Thin motor leads run along the outside of a blimp's hull, and something has to hold them every 400 mm or so. We need 180 of these a year.

At the fullest place two leads pass side by side. Each has three separate cores of 1.1 or 1.2 mm, and measures 2.6 mm across the bundle. The leads carry large plugs on both ends, so they can't be threaded. The crew lays them in by hand and takes them out again for packing.

The part sits on soft white film whose radius across the lead runs from about 160 to 700 mm, depending on the place. Of the 15 on each blimp, 13 stand astride a seam tape, 15 mm wide and 0.25 mm thick. One design must serve everywhere. The only load is the leads' own weight, hanging below the belly. It must not cut the film when the hull is folded.

Plugs on both ends mean that the clip has to open. Its roof is split by a slit 0.9 mm wide, so a 1.2 mm core snaps through under a thumb and does not fall out by its own weight. The cores go in one at a time. The slit flares by 30° on each side toward the outside, which guides them in.

Inside, the way is 7 mm wide and 4.4 high. Two bundles side by side need 5.2 by 2.6. The bridge is 1.2 mm thick and 5 mm long.

The foot is 20 mm square with 5 mm corners and 0.8 mm thick at the middle. It is hollowed to a 600 mm radius. On the tightest bare film its edges are then only about 0.2 mm out. On a seam tape the foot overhangs by 2.5 mm on each side, and near the nose its edges stand about 0.4 mm off the film. Soft film and glue take that up, so one shape does for all.

The 5 mm corners don't prick the film when the hull is folded, but square rims on the foot or square ends on the bridge could still cut it. So the foot's rims, above and below, and the bridge's ends have a round of 0.3 mm.

Sintered PA12 suits it: a whole year's clips fit in a corner of one build, with no mould to pay for.

CAD program (CadQuery, mm):

```python
"""Lead clip."""

import math
import cadquery as cq

SADDLE, SADDLE_BASE, SADDLE_WAY = 20, 0.8, (7, 4.4)
CLIP_ROLL = 600  # the foot is hollow, so that the glue takes all over
CLIP_SLIT, CLIP_FLARE = 0.9, 30  # the cores of a lead snap through one by one
CLIP_ROUND = 0.3  # square rims could cut the film when the hull is folded


def sin(angle):
    return math.sin(math.radians(angle))


def cos(angle):
    return math.cos(math.radians(angle))


def make_line_saddle(roll):
    wide, high = SADDLE_WAY
    foot = (
        cq.Workplane("XY")
        .box(SADDLE, SADDLE, 2 * SADDLE_BASE)
        .edges("|Z")
        .fillet(5)
        .cut(cq.Workplane("YZ", origin=(0, 0, -roll)).circle(roll).extrude(SADDLE, both=True))
    )
    way = (
        cq.Workplane("XY")
        .box(5, wide, high, centered=(True, True, False))
        .edges("|X and >Z")
        .fillet(1.2)
    )
    bridge = (
        cq.Workplane("XY")
        .box(5, wide + 2.4, high + 1.2, centered=(True, True, False))
        .edges("|X and >Z")
        .fillet(2.4)
        .cut(way)
        .translate((0, 0, SADDLE_BASE))
    )
    return foot.union(bridge)


throat = SADDLE_BASE + SADDLE_WAY[1] + 0.3
slit = (
    cq.Workplane("YZ", origin=(0, 0, throat))
    .polyline([
        (-CLIP_SLIT / 2, -2),
        (CLIP_SLIT / 2, -2),
        (CLIP_SLIT / 2, 0),
        (CLIP_SLIT / 2 + 2 * sin(CLIP_FLARE), 2 * cos(CLIP_FLARE)),
        (-CLIP_SLIT / 2 - 2 * sin(CLIP_FLARE), 2 * cos(CLIP_FLARE)),
        (-CLIP_SLIT / 2, 0),
    ])
    .close()
    .extrude(SADDLE, both=True)
)

# The bridge's ends, then the foot's rims above and below
clip = (
    make_line_saddle(CLIP_ROLL)
    .edges()
    .filter(lambda e: abs(e.Center().x) > 1 and e.Center().z > SADDLE_BASE + 0.1)
    .fillet(CLIP_ROUND)
    .edges("not |Z")
    .filter(lambda e: math.hypot(e.Center().x, e.Center().y) > SADDLE / 3)
    .fillet(CLIP_ROUND)
    .cut(slit)
)

result = clip
```
